The electronics cover lifts off in one piece and is remade whenever the team likes, so it has to be cheap and need no mould. Design its side wall, 2 a year.

Datum: the nose end, and the rails' top. The wall runs 970 mm rearward and flares out 4.7 degrees, from 130 to 210 mm off the rover's middle. From 547 mm back its foot stays at datum, to pass over the rail; ahead of that it hangs inside the rail, and its foot is 10 mm below datum.

Two pairs of upright plates, 2.7 mm thick, cross it, and it drops over them from above. Their inner faces are 150 and 210, then 820 and 880 mm back. They rise to 85 mm at the front pair and 101 at the rear. Their feet and bolt heads reach 66 mm out from each pair, 9 mm high.

It must clear electronics 175 mm high at 720 back, and 197 mm at 821. Hot sun, dust, some drizzle. Nose, roof and tail panels attach to its edges.

A wall that is cheap, flat and soon replaced can be card. I take 2.5 mm card faced with aluminium foil, which throws back the sun and sheds light drizzle; the cut edges remain its weak point. The foil would throw back a CO2 laser's beam too, so a flatbed cutter with an oscillating knife cuts the outline with all slots, straight from the drawing, and the other panels are glued to its edges.

The wall is drawn along its own slant, 970 / cos 4.7° = 973 mm long. The top edge rises in three straight lines, so that flat panels can close it: steeply to 117 mm at the nose, to 150 mm at 275 back, then to 215 mm at the tail. That clears the electronics at both places.

Slots open downward, so the wall drops over the plates. At the front pair they are drawn with 0.3 mm of play on each side and locate the cover; at the rear pair with 1.5 mm, so that small errors in length don't jam it. The plates cross the card 4.7 degrees off square, which takes 2.5 × tan 4.7° = 0.2 mm of each slot's width, so 0.2 and 1.4 mm a side are left. Beside each pair the lower edge is cut up to 11 mm above the rail, over the feet and bolt heads.

CAD program (OpenSCAD, mm):

```openscad
// Cover side. Drawn along the wall from the nose, and in height above the floor, with the rails' top at 265.55; it drops over the tower plates.

$fn = 96;

WHEELBASE = 780;
AXLE_Y = WHEELBASE / 2;
TOWER_T = 2.66;
RAIL_Z = 183;
RAIL_H = 82.55;
RAIL_TOP = RAIL_Z + RAIL_H;
BEAM_Z = 223;
BEAM_H = 53.975;
BEAM_TOP = BEAM_Z + BEAM_H / 2;
SEAT_T = 6;
LEG_D = 55;
TOWER_FOOT_X = 212;
TOWER_FOOT = 66;
TOWER_EDGE = [[TOWER_FOOT_X, 276], [266, 332], [298, 354], [291, 393], [130, 345]];
TOWER_GAP = 60;    // between the plates
TOWER_AHEAD = 42;  // from the shock to the front plate's inner face
CARD_T = 2.5;
NOSE_Y = -527;
NOSE_HALF = 130;
TAIL_Y = 443;
TAIL_HALF = 210;
SKIRT_Z = BEAM_TOP + SEAT_T;
SKIRT_END = 20;
// y and height of the sides' top edge
BROW = [-497, 383];
KINK = [-252, 416];
TAIL = [TAIL_Y, 481];
TOWER_NOTCH_Z = 277;
TOWER_SLOT_PLAY = [0.3, 1.5];
TAPER = atan2(TAIL_HALF - NOSE_HALF, TAIL_Y - NOSE_Y);
TOWER_FACES = [for (shock = [LEG_D - AXLE_Y, AXLE_Y - LEG_D])
    [shock - TOWER_AHEAD, shock - TOWER_AHEAD + TOWER_GAP]];

function half_width(y) = NOSE_HALF + (y - NOSE_Y) * tan(TAPER);

function slope_of(a, b) = atan2(b[1] - a[1], b[0] - a[0]);

function along(y) = (y - NOSE_Y) / cos(TAPER);

function tower(faces, skirt, play) =
    let (
        front = faces[0],
        rear = faces[1],
        top = TOWER_EDGE[4][1]
            + (half_width(rear) - TOWER_EDGE[4][0]) * tan(slope_of(TOWER_EDGE[4], TOWER_EDGE[3])) + 1,
        a = front - TOWER_T - play,
        b = rear + TOWER_T + play
    )
    [
        [a - TOWER_FOOT, skirt], [a - TOWER_FOOT, TOWER_NOTCH_Z], [a, TOWER_NOTCH_Z],
        [a, top], [front + play, top], [front + play, skirt],
        [rear - play, skirt], [rear - play, top], [b, top],
        [b, TOWER_NOTCH_Z], [b + TOWER_FOOT, TOWER_NOTCH_Z], [b + TOWER_FOOT, skirt]
    ];

edge = concat(
    [[NOSE_Y, SKIRT_Z]],
    tower(TOWER_FACES[0], SKIRT_Z, TOWER_SLOT_PLAY[0]),
    [[SKIRT_END, SKIRT_Z], [SKIRT_END, RAIL_TOP]],
    tower(TOWER_FACES[1], RAIL_TOP, TOWER_SLOT_PLAY[1]),
    [[TAIL_Y, RAIL_TOP], TAIL, KINK, BROW]
);

// A cut sheet that lies about z = 0.
module flat(points, thickness) {
    linear_extrude(height = thickness, center = true)
        polygon(points);
}

flat([for (p = edge) [along(p[0]), p[1]]], CARD_T);
```
